A piston moves 8 mm along z; two jaws must each move 3 mm along x, driven both ways. This part links them. Datum: the root of its rod, on the centre line, with z towards the piston.

- Each jaw has a T-slot leaning outward 3 in 8 with z. Measured square to the slope, its lips lie from 5.6 to 8.27 mm and its floor at 11.33 mm. The mouth is 4.3 mm wide, the slot behind it 9.8 mm.
- The rod passes a sealed bore of 8.975 mm. The piston seats at z = 16.4 and is held by an M4 screw.
- A slot across the travel, 4.175 mm wide and 25.6 mm long, can guide the head. Its walls begin 6.2 mm from the centre line, and each lies within 0.02 mm either way of its place from the bore's axis.
- Room for the head: 28 mm along x, 10.2 mm across outside that slot, and 7.1 mm below the datum.

The piston pulls with 522 N and pushes with 573 N. If one jaw is blocked during the pull, 790 N acts sideways on the head. Everything is greased. Quantity: 3,000 a year.

Rod, lugs and wings slide under load, so I use 16MnCr5, case-hardened all over but for the M4 thread, which is masked so that it stays tough. The rod is turned and the head milled from both sides. Rod, lugs and slopes are ground after hardening.

The head is 23 x 9.5 x 6.8 mm. A groove on each side of each slope leaves a wing 3 mm thick on a 4 mm neck. The wing's outer face pushes the jaw open and its inner faces pull it shut, with 0.03 mm of play each way. The wings' inner leading edges are chamfered 0.5 mm to enter the slots.

Two lugs, 4.125 mm wide and 21 mm over their ends, run in the cross slot with 0.05 mm of play. The rod is 8.905 mm, with 0.07 mm, so with the slot true to the bore the lugs meet the side load first, after 0.025 mm against the rod's 0.035 mm. With a wall 0.02 mm out, the rod can touch 0.01 mm sooner; it then tilts in its play until the lugs bear. Each takes 395 N about 4 mm out from the head: 395 x 4 / (6.8 x 4.125² / 6) = 82 MPa in bending.

The rod's end has a slim lead-in for the seal and an M4 thread 8 mm deep.

CAD program (CadQuery, mm):

```python
"""Wedge hook."""

import math
import cadquery as cq

SIDES = (1, -1)
EDGE = 0.25
LEAD_IN, SLIDE_LEAD_IN = 0.5, 0.3
ANODISE = 0.025  # anodising narrows the rod's bore and the cross slot by this; ROD_BORE and GUIDE_WIDTH are their bare sizes
STROKE = 3
TRAVEL = 8
ROD_BORE, ROD_PLAY = 9, 0.07  # H7, with more play than the wedge's lugs have
GUIDE_WIDTH = 4.2
GUIDE_PLAY = 0.05
LUG_SPAN = 21
LUG_WIDTH = GUIDE_WIDTH - ANODISE - GUIDE_PLAY
WEDGE_ANGLE = math.degrees(math.atan(STROKE / TRAVEL))
WEDGE_LENGTH = 23
WEDGE_WIDTH = 9.5
WEDGE_HEIGHT = 6.8
CORE_SLOPE, CLOSING_SLOPE, OPENING_SLOPE, WEB_WIDTH = 5.3, 8.3, 11.3, 4
ROD_D, ROD_LENGTH, ROD_LEAD_IN, ROD_LEAD_ANGLE = ROD_BORE - ANODISE - ROD_PLAY, 16.4, 0.5, 30
ROD_THREAD = dict(d=3.3, depth=9.5, thread=4, tapped=8, mouth=0.2)
SLOPE_RUN = 25


def drilled(d, depth, thread, tapped, mouth, point=140):
    """The room of a drilled hole, from its mouth at the origin down."""
    r, top = d / 2, thread / 2
    return turned([
        (0, 0),
        (top + mouth, 0),
        (top, -mouth),
        (top, -tapped),
        (r, -tapped),
        (r, -depth),
        (0, -depth - r * math.tan(math.radians(90 - point / 2))),
    ])


def turned(points):
    """A body of revolution about z, from (radius, z) points."""
    return cq.Workplane("XZ").polyline(points).close().revolve(360, (0, 0, 0), (0, 1, 0))


def both_sides(half):
    return half + [(-y, z) for y, z in reversed(half)]


def slope_x(distance, z):
    """Where a slope of the wedge lies at z from the rod's root."""
    angle = math.radians(WEDGE_ANGLE)
    return distance / math.cos(angle) + z * math.tan(angle)


def wedge_profile():
    """The wedge's head from the side, as (x, z)."""
    tip_z = (WEDGE_LENGTH / 2 - slope_x(OPENING_SLOPE, 0)) * TRAVEL / STROKE
    return both_sides([(slope_x(OPENING_SLOPE, -WEDGE_HEIGHT), -WEDGE_HEIGHT), (WEDGE_LENGTH / 2, tip_z), (WEDGE_LENGTH / 2, 0)])


wedge = cq.Workplane("XZ").polyline(wedge_profile()).close().extrude(WEDGE_WIDTH / 2, both=True)

# grooves for the jaws' lips
grooves = (
    cq.Workplane("XY")
    .pushPoints([((CORE_SLOPE + CLOSING_SLOPE) / 2, side * (WEB_WIDTH + WEDGE_WIDTH) / 2) for side in SIDES])
    .rect(CLOSING_SLOPE - CORE_SLOPE, WEDGE_WIDTH)
    .extrude(SLOPE_RUN, both=True)
    .rotate((0, 0, 0), (0, 1, 0), WEDGE_ANGLE)
)
for turn in (0, 180):
    wedge = wedge.cut(grooves.rotate((0, 0, 0), (0, 0, 1), turn))

wedge = (
    wedge.edges("|Y and >Z")
    .filter(lambda e: math.isclose(abs(e.Center().x), slope_x(CLOSING_SLOPE, 0), abs_tol=EDGE))
    .chamfer(LEAD_IN)
)

lugs = (
    cq.Workplane("XY", origin=(0, 0, -WEDGE_HEIGHT))
    .box(LUG_WIDTH, LUG_SPAN, WEDGE_HEIGHT, centered=(True, True, False))
    .edges("|Y")
    .chamfer(SLIDE_LEAD_IN)
)

rod = turned([
    (0, 0),
    (ROD_D / 2, 0),
    (ROD_D / 2, ROD_LENGTH - ROD_LEAD_IN),
    (ROD_D / 2 - ROD_LEAD_IN * math.tan(math.radians(ROD_LEAD_ANGLE)), ROD_LENGTH),
    (0, ROD_LENGTH),
])

result = wedge.union(lugs).union(rod).cut(drilled(**ROD_THREAD).translate((0, 0, ROD_LENGTH)))
```
